- Protects a grease nipple on the pivot hub of a grapple arm from branches and logs.
- The nipple is an M6 one, 7 mm across flats, and stands 11 mm above its seat.
- Seat: a flat on a 76.2 mm steel hub, about 30 mm across the hub and 33 mm along it, with the nipple in the middle.
- On two of the three hubs the arm's plate, which is welded to the hub, stands 17.5 mm from the nipple's middle, at one end of the flat, and rises 20 mm above the flat.
- A grease gun's coupler, up to 16 mm in diameter, must go straight on.
- Hard sideways knocks; mud and sawdust.
- Three to a machine, 240 a year.

A short, thick ring round the nipple takes knocks from any side. It is turned from 31.75 mm round S355, which welds readily to the hub.

The ring is 19 mm high, so its rim stands 8 mm above the nipple's tip and a branch that slides over the hub can't catch it. The 19 mm bore leaves 1.5 mm round the coupler. At the mouth it opens to 21 mm, which helps the gun find its way in.

The wall is 6.4 mm thick. The outer rim is bevelled over the last 2 mm, so that bark slides off.

At 31.75 mm the ring overhangs the 30 mm flat by about 0.8 mm on two sides; the fillet weld bridges that.

Where the arm's plate stands beside the flat, it leaves only 1.6 mm to the ring, too little for a weld. There the ring is welded round its three open sides, and the bead between plate and hub must be left out for 34 mm at the flat, or the ring won't sit down.

The part in OpenSCAD (millimetres):

```openscad
// Grease guard.

$fn = 96;

// Revolves a profile of [diameter, height] about the z axis.
module turned(profile) {
    rotate_extrude()
        polygon([for (p = profile) [p[0] / 2, p[1]]]);
}

turned([[31.75, 0], [31.75, 17], [27.75, 19], [21, 19], [19, 18], [19, 0]]);
```
